A 12 mm steel deck on a 25 t cart lies on cross beams of square tube, 200 deep with corners rounded to 32, with gaps of 314 between their faces. Design the short beam that runs lengthwise in such a gap and holds the deck up there.

Its upper side lies against the deck's underside and its ends meet the cross beams or, in the last gap at each end of the cart, an upright end plate, which reaches 188 below the deck there. It must not hang lower than they do. Brackets and cable bars will be welded to its underside, so that has to be flat and at least 60 wide.

The worst load is a stiff bearer that puts 25 t on one metre, of which this gap's share is 77 kN, spread evenly. The frame is welded by hand and painted, in a dusty workshop. Yearly need: 1080.

Without this beam, a 300 wide strip of deck would carry 77 kN x 0.314 m / 8 = 3.0 kN m on 7.2 cm³, about 420 MPa. That is far beyond the yield of mild steel.

I use S235 channel, PFC 180 x 90 x 26, its back upright. The back is 6.5 thick and the flanges are 12.5. It has 202 cm³, so the same moment gives 15 MPa. Walls of 12 all round would give 14 MPa, but that is no standard rolled size. The open section lets a welder and a paint gun reach both sides, which a closed tube would not.

The 180 depth stays 20 above the cross beams' underside and 8 above the end plates' lower edge. The lower flange gives the brackets 90 of flat face. Each length is sawn square at 311, which leaves 1.5 at each end. A length of 313.6, with 0.2 at each end, would be too tight: a 200 tube may be 1% oversize, which closes the gap to 312. The fillet welds grow by the gap that they find.

The cross beams' rounded corners fall away from the flanges, by 7 to 32 at the upper one and by up to 2.3 at the lower one. So the back carries each end's 38.5 kN, through a fillet on either side along the 136 of flat face. With a throat of 4 they see 35 MPa, and the back beside them 44 MPa in shear. There are no holes and no other work, which matters with over a thousand a year.

The part in CadQuery (millimetres):

```python
"""Long beam. An open channel, which is welded and painted from both sides; its back lies at y = 0.

x is up, with the deck's underside at x = 90, and z runs lengthwise from the middle of the gap.
"""

import cadquery as cq

END_Y = 2213
CROSS_H = 200
CROSS_N = 8
LONG_H = 180
LONG_W = 90
LONG_WEB = 6.5  # PFC 180 x 90 x 26
LONG_FLANGE = 12.5
LONG_ROOT_R = 12
FIT_UP = 1.5  # at each end, as a cross beam's tube may be 2 oversize
BAY_L = (2 * END_Y - CROSS_N * CROSS_H) / (CROSS_N + 1)

channel = (
    cq.Workplane("XY")
    .center(0, LONG_WEB)
    .rect(LONG_H - 2 * LONG_FLANGE, LONG_W, centered=(True, False))
    .extrude(BAY_L / 2 - FIT_UP, both=True)
    .edges("|Z and <Y")
    .fillet(LONG_ROOT_R)
)

beam = (
    cq.Workplane("XY")
    .rect(LONG_H, LONG_W, centered=(True, False))
    .extrude(BAY_L / 2 - FIT_UP, both=True)
    .cut(channel)
)

result = beam
```
